Each slatted deck of a bunk bed has a flat beam along its middle. This piece holds one end of it against an end wall, and the same piece serves both decks.

Datum: the wall is x = 0, the beam's underside z = 0, its centreline y = 0.
- Beam: pine, 65 wide, 21 thick, its long edges rounded to a radius of 2. Its end lies 10 from the lower deck's wall and 7 from the upper one's. It has a screw pilot in each side at z = 10.5, 23.5 or 20.5 from the wall.
- Walls: 15 mm MDF below, where screws may enter 12; 21 mm pine above.
- The floor is 3 below the lower beam.
- Slats cross at z = 21, starting 13.5 from the lower deck's wall and 10.5 from the upper one's.
- The beam is lowered in from above.
- Load: up to 1,200 N down.
- Dry room; 8,000 a year.

With 3 mm to the floor, the seat has to be thin sheet. I choose 1.9 mm steel, S235, zinc-plated. A plain angle would not do: 1,200 N acting 18 from its upright leg on 56 x 1.9²/6 = 34 mm³ gives over 600 MPa, far past yield. So the seat is folded into a U, and its cheeks run on into ears on the wall. The full load on the folded shape is to be tested.

The seat is 30 long, which leaves the beam at least 20 of bearing. The cheeks stand 65.8 apart, so the beam drops in with 0.8 play, and are 20 high, just under the slats. Tab and ears rise higher, where no slat reaches. Their six screws share the load, 200 N each downwards, and the seat's reach adds some pull.

A slot in each cheek, with 5 mm of travel centred 22 from the wall, takes the beam's side screw on either deck.

At 8,000 a year a progressive die pays. It asks for one thickness, bend radii of 1.9 and holes clear of the bends.

CAD program (FreeCAD, mm):

```python
"""Beam bracket. A seat with two cheeks, a tab and two ears. The wall is x = 0, the beam lies on z = 0"""

import math

import FreeCAD as App
import Part
from FreeCAD import Vector

BOARD = 21
BEAM_W = 65
BRACKET_T, BRACKET_R, BRACKET_PLAY, BRACKET_CORNER = 1.9, 1.9, 0.8, 2    # 14 gauge
SEAT_L, CHEEK_H, CHEEK_SLOT = 30, 20, (22, 5)               # slot: from the wall, travel
TAB_W, TAB_H, TAB_HOLES = 56, 24, [(-16, 17), (16, 17)]
EAR_Y, EAR_Z = (40, 56), (4, 31)
EAR_HOLES = [(y, z) for y in (-48, 48) for z in (10, 25)]
CLEAR_4 = 4.5
CHEEK_Y = (BEAM_W + BRACKET_PLAY) / 2

t, r = BRACKET_T, BRACKET_R


def bend(start, corner, end):
    """Quarter arc from start to end that rounds off a square corner."""
    middle = corner + (start + end - corner * 2) * (1 - math.sqrt(0.5))
    return Part.Arc(start, middle, end).toShape()


def angle(up, inside, end):
    """Profile of a bent sheet: one leg on the wall up to end, the other out to SEAT_L with its inner face at inside."""
    def p(x, h):
        return Vector(x, 0, 0) + up * h

    return Part.Face(Part.Wire([
        Part.makePolygon([p(0, inside + r), p(0, end), p(t, end), p(t, inside + r)]),
        bend(p(t, inside + r), p(t, inside), p(t + r, inside)),
        Part.makePolygon([p(t + r, inside), p(SEAT_L, inside), p(SEAT_L, inside - t), p(t + r, inside - t)]),
        bend(p(t + r, inside - t), p(0, inside - t), p(0, inside + r)),
    ]))


# seat and cheeks
def p(y, z):
    return Vector(t + r, y, z)


c = CHEEK_Y
seat = Part.Face(Part.Wire([
    Part.makePolygon([p(-c - t, r), p(-c - t, CHEEK_H), p(-c, CHEEK_H), p(-c, r)]),
    bend(p(-c, r), p(-c, 0), p(-c + r, 0)),
    Part.makePolygon([p(-c + r, 0), p(c - r, 0)]),
    bend(p(c - r, 0), p(c, 0), p(c, r)),
    Part.makePolygon([p(c, r), p(c, CHEEK_H), p(c + t, CHEEK_H), p(c + t, r)]),
    bend(p(c + t, r), p(c + t, -t), p(c - r, -t)),
    Part.makePolygon([p(c - r, -t), p(-c + r, -t)]),
    bend(p(-c + r, -t), p(-c - t, -t), p(-c - t, r)),
])).extrude(Vector(SEAT_L - t - r, 0, 0))

# tab
tab = angle(Vector(0, 0, 1), 0, TAB_H)
tab = tab.translated(Vector(0, -TAB_W / 2, 0)).extrude(Vector(0, TAB_W, 0))

# the bend from cheek to ear
ear = angle(Vector(0, 1, 0), CHEEK_Y + t, EAR_Y[1])
ear = ear.translated(Vector(0, 0, EAR_Z[0])).extrude(Vector(0, 0, CHEEK_H - EAR_Z[0]))
ear = ear.fuse(
    Part.makeBox(t, EAR_Y[1] - EAR_Y[0], EAR_Z[1] - EAR_Z[0], Vector(0, EAR_Y[0], EAR_Z[0]))
).removeSplitter()

bracket = seat.multiFuse([tab, ear, ear.mirror(Vector(0, 0, 0), Vector(0, 1, 0))]).removeSplitter()
corners = [
    e for e in bracket.Edges
    if abs(e.Length - t) < 0.01 and (e.CenterOfMass.x < t or e.CenterOfMass.z > BOARD / 2)
]
bracket = bracket.makeFillet(BRACKET_CORNER, corners)

holes = [
    Part.makeCylinder(CLEAR_4 / 2, t, Vector(0, y, z), Vector(1, 0, 0))
    for y, z in TAB_HOLES + EAR_HOLES
]

# the slots let one beam fit both decks
x1, x2 = CHEEK_SLOT[0] - CHEEK_SLOT[1] / 2, CHEEK_SLOT[0] + CHEEK_SLOT[1] / 2
z1, z2 = BOARD / 2 - CLEAR_4 / 2, BOARD / 2 + CLEAR_4 / 2
y = -EAR_Y[0]
slots = Part.Face(Part.Wire([
    Part.makeLine(Vector(x1, y, z1), Vector(x2, y, z1)),
    Part.Arc(Vector(x2, y, z1), Vector(x2 + CLEAR_4 / 2, y, BOARD / 2), Vector(x2, y, z2)).toShape(),
    Part.makeLine(Vector(x2, y, z2), Vector(x1, y, z2)),
    Part.Arc(Vector(x1, y, z2), Vector(x1 - CLEAR_4 / 2, y, BOARD / 2), Vector(x1, y, z1)).toShape(),
])).extrude(Vector(0, 2 * EAR_Y[0], 0))

result = bracket.cut(holes + [slots])
Part.show(result)
```
